An upright cased gun is pushed into this part from the front and held there by a strap. The datum is the outer face of the bracket that carries it, at the post's centre line.
- The bracket is a flat leg 25 mm high, which ends 23 mm forward of the datum. Two M5 screws come through it, 14 mm forward and 12 mm behind the datum, with a 1 mm washer between. There is no room for loose nuts on the case's side.
- Cases are 60 to 75 mm thick, and 10 mm of foam will line the inside.
- A 25 mm strap passes across the mouth, round the free end and onto the outside. In a hard stop the case pushes on it with 143 N.
- A stock vinyl cap for a 12.7 × 38 mm section covers the free end, foam included.
- The same piece should serve left and right.
- Room ends 140 mm out from the bracket.
- 4,000 a year.

A U of flat strip, open to the front, gives the strap a smooth outside to wrap and the case a round back. The strip is 5052 aluminium, 38 mm high to fit the cap, and 4 mm thick.

The outside radius is 59 mm. Less metal and foam, that leaves a 90 mm opening, so a padded 75 mm case goes in without a fight. The large radius also suits rolling over a simple form.

The inner leg is 66 mm long, to lie along the bracket past both screws; the outer is 56 mm. Clinch nuts press into two 6.4 mm holes, so nothing loose sits under the foam. These are drilled after bending and kept free of powder.

Everything is symmetrical about mid-height, so the piece turns over to serve the other side.

The strap pulls the free end inwards and forwards. I estimate about 177 MPa at 143 N, against a yield of 193. That is a thin margin, so it needs a test.

The part in CadQuery (millimetres):

```python
"""Cradle. The origin is the centre of its curve at mid-height, 60 mm out from the brief's datum and 43 mm behind it; -y is forward."""

import cadquery as cq

SHEET = 4  # thickness of the strip
CROSS_TIP = -23  # front end of the bracket; this, SCREW_YS and CRADLE_Y are from the brief's datum
SCREW_YS = (-14, 12)
CRADLE_H, CRADLE_R, CRADLE_CORNER = 38, 59, 2  # CRADLE_R: outside
CRADLE_Y = 43
INNER_LEG, OUTER_LEG = CRADLE_Y - CROSS_TIP, 56
CLINCH_HOLE = 6.4


def u_band(radius, thickness, inner_leg, outer_leg):
    """The plan of a U that opens to -y; radius is its outside."""
    inside = radius - thickness
    return (
        cq.Workplane("XY")
        .moveTo(-radius, -inner_leg)
        .lineTo(-radius, 0)
        .threePointArc((0, radius), (radius, 0))
        .lineTo(radius, -outer_leg)
        .lineTo(inside, -outer_leg)
        .lineTo(inside, 0)
        .threePointArc((0, inside), (-inside, 0))
        .lineTo(-inside, -inner_leg)
        .close()
    )


def screw_places():
    """On the outside of the cradle's inner leg, with z into the cradle."""
    return cq.Workplane("YZ", origin=(-CRADLE_R, 0, 0)).pushPoints(
        [(y - CRADLE_Y, 0) for y in SCREW_YS]
    )


cradle = (
    u_band(CRADLE_R, SHEET, INNER_LEG, OUTER_LEG)
    .extrude(CRADLE_H / 2, both=True)
    .edges("|X")
    .fillet(CRADLE_CORNER)
    .cut(screw_places().circle(CLINCH_HOLE / 2).extrude(SHEET))
)

result = cradle
```
